Design the piston of a small single-acting gripper: air at up to 8 bar lifts it 2.8 mm in an 8 H7 bore, and in doing so it must draw two jaws 2 mm each toward the axis and stop against them. From the bore's floor, where it rests, the bore is true up to 10.1, opens to 8.5 in diameter and at 10.6 meets a channel 5.15 wide that runs along the jaw travel. Each jaw has a tooth 4.95 wide that hangs to 12.7, below an underside at 13.9; its ramp leaves that lowest level 3.8 from the axis and climbs outward at 54.5°, with free room behind it up to 17, save at the sides: there two 2 mm guide rods run along the jaw travel, 2.7 either side of the axis and centred at 17.7. A bought lip ring, 8 x 4.8 x 2.3, seals it; the push is 40 N, with a blow at either end of the stroke, up to four times a second, and the jaws must stay centred within 0.1 mm.

Sliding ramps and repeated blows call for hardened 420 steel. The piston is turned, its fork milled, and the lands and V ground after hardening.

A V across the top pulls both teeth at once. Its floor lies at 9.9, exactly 2.8 below the teeth, so it ends the stroke. Each prong root has a round relief of 0.75 mm radius, which lets the wheel run out and leaves no sharp corner where the prong bends.

The prongs' tops lie at 13.7, 0.2 mm below the jaws' undersides, because of the guide rods. Prongs up to 13.9 would reach 16.7 at full stroke, level with the rods' undersides. The fork's round ends narrow such tops to 2.08 either side of the axis, so their corners, 0.62 beside a rod's centre and 1 below it, would pass the rod by √(0.62² + 1²) - 1 = 0.18 mm. The fork's play in the channel, 0.1 mm to each side, would cut that to 0.13 mm. From 13.7 the tops rise to 16.5, which keeps them 0.2 mm below the rods wherever the fork stands in the channel. At rest they still reach 1 mm above the teeth's lowest level, so the V holds the open jaws too.

Three lands of 7.98 mm guide it. They span nearly 7 mm, and the top one ends at 7.3, so it reaches 10.1 at full stroke and stays in the true bore. An e6 piston in the H7 bore has 0.025 to 0.049 mm of play, so the V's tip can lean up to about 0.07 mm. As the flanks tilt too, a jaw can stand just over 0.09 mm off, which leaves under 0.01 mm of the 0.1 mm for the errors of the V and the jaws themselves. That is too little to be sure that the jaws stay centred within 0.1 mm, so the lands are ground to f6 instead, 7.978 to 7.987 mm: play is then 0.013 to 0.037 mm and a jaw stands at most about 0.07 mm off, which leaves nearly 0.03 mm for those errors.

The fork is 10.2 mm long and 4.95 wide. It reaches past the 8.5 mm opening into the channel, which keeps it from turning by more than about 1.3°. The seal groove is 2.6 mm wide, and a 3.2 mm hole lightens the foot.

The model, in CadQuery:

```python
"""Piston, drawn upward from its underside, which rests on the bore's floor.

HEIGHT, FLOOR_Z and JAW_Z count from the gripper's lower end, 5.4 below that floor.
"""

from math import atan, degrees, radians, sin, tan
import cadquery as cq

HEIGHT = 27.2  # over the jaws
OPEN_LENGTH = 26
STROKE = 2  # of each jaw
PISTON_STROKE = 2.8
EDGE = 0.1
LEAD_ANGLE = 30  # lead-in for the seal
LEAD = 0.25
LEAD_LENGTH = LEAD / tan(radians(LEAD_ANGLE))
DRILL_POINT = 140
BORE_D = 8  # H7 after anodising
FLOOR_Z = 5.4  # stops the returning piston
JAW_L = 10  # length of each jaw
JAW_X = OPEN_LENGTH / 2 - JAW_L
JAW_W = 4.95  # 5 +0/-0.1
JAW_H = 7.9
JAW_Z = HEIGHT - JAW_H
RAMP_RISE = PISTON_STROKE / STROKE
RAMP_ANGLE = degrees(atan(RAMP_RISE))
TOOTH_TIP = 0.8
TOOTH_DROP = 1.2  # the tooth hangs so far below the jaw's underside
PISTON_D = BORE_D - 0.018  # 8 f6, ground on foot, heel and guide land
FOOT_H = 1
LAND_H = 0.8
GUIDE_H = 7.3  # top of the guide land, which stays in the bore at full stroke
WAIST_D = 3.4
NECK_H = 1
HOLLOW_D = 3.2
HOLLOW_DEPTH = 3.1
SEAL_GROOVE_W = 2.6
HEEL_H = FOOT_H + SEAL_GROOVE_W
WAIST_H = HEEL_H + 0.6
SEAL_BORE = 4.8
FORK_D = 10.2
FORK_ROOT_D = 4.8
FORK_ROOT_H = GUIDE_H + NECK_H
FORK_CONE_H = FORK_ROOT_H + (FORK_D - FORK_ROOT_D) / 2 * RAMP_RISE
PRONG_DROP = 0.2  # from the jaws' undersides to the prongs' tops, which clear the guide rods at full stroke
PISTON_H = JAW_Z - FLOOR_Z - PRONG_DROP
VEE_H = JAW_Z - FLOOR_Z - TOOTH_DROP - PISTON_STROKE  # the V's floor ends the stroke under the two teeth
VEE_X = JAW_X + TOOTH_TIP - STROKE
RELIEF_R = 0.75
RELIEF_IN_FLOOR = 0.05
RELIEF_IN_FLANK = 0.15
RELIEF_H = VEE_H + RELIEF_R - RELIEF_IN_FLOOR
RELIEF_X = VEE_X + (RELIEF_H - VEE_H) / RAMP_RISE - (RELIEF_R - RELIEF_IN_FLANK) / sin(radians(RAMP_ANGLE))


def point_length(diameter, angle=DRILL_POINT):
    """Length of a drill's cone."""
    return diameter / 2 / tan(radians(angle / 2))


land, groove, waist, fork = PISTON_D / 2, SEAL_BORE / 2, WAIST_D / 2, FORK_D / 2
guide_under = GUIDE_H - LAND_H

# Hollow foot, seal groove, heel, guide land and the cone of the fork
section = [
    (land - LEAD, 0), (land, LEAD_LENGTH), (land, FOOT_H), (groove, FOOT_H), (groove, HEEL_H),
    (land, HEEL_H), (land, WAIST_H), (waist, WAIST_H), (waist, guide_under), (land, guide_under),
    (land, GUIDE_H), (waist, GUIDE_H), (waist, FORK_ROOT_H), (FORK_ROOT_D / 2, FORK_ROOT_H),
    (fork, FORK_CONE_H), (fork, PISTON_H), (0, PISTON_H), (0, HOLLOW_DEPTH + point_length(HOLLOW_D)),
    (HOLLOW_D / 2, HOLLOW_DEPTH), (HOLLOW_D / 2, 0),
]
rims = (FOOT_H, HEEL_H, WAIST_H, guide_under, GUIDE_H)
piston = (
    cq.Workplane("XZ")
    .polyline(section)
    .close()
    .revolve(360, (0, 0), (0, 1))
    .edges("%CIRCLE")
    .filter(lambda e: abs(e.radius() - land) < 1e-4 and any(abs(e.Center().z - h) < 1e-4 for h in rims))
    .fillet(EDGE)
)

# The V that draws the jaws together, with its two reliefs
top = VEE_H + (fork - VEE_X) * RAMP_RISE
vee = (
    cq.Workplane("XZ")
    .polyline([(-VEE_X, VEE_H), (VEE_X, VEE_H), (fork, top), (-fork, top)])
    .close()
    .extrude(FORK_D, both=True)
)
reliefs = (
    cq.Workplane("XZ")
    .pushPoints([(-RELIEF_X, RELIEF_H), (RELIEF_X, RELIEF_H)])
    .circle(RELIEF_R)
    .extrude(FORK_D, both=True)
)
piston = piston.cut(vee.union(reliefs))

# Flats that run in the jaw channel
flats = (
    cq.Workplane("XY")
    .workplane(offset=FORK_ROOT_H)
    .pushPoints([(0, -(JAW_W + FORK_D) / 2), (0, (JAW_W + FORK_D) / 2)])
    .rect(2 * FORK_D, FORK_D)
    .extrude(PISTON_H)
)
piston = piston.cut(flats)

result = piston
```
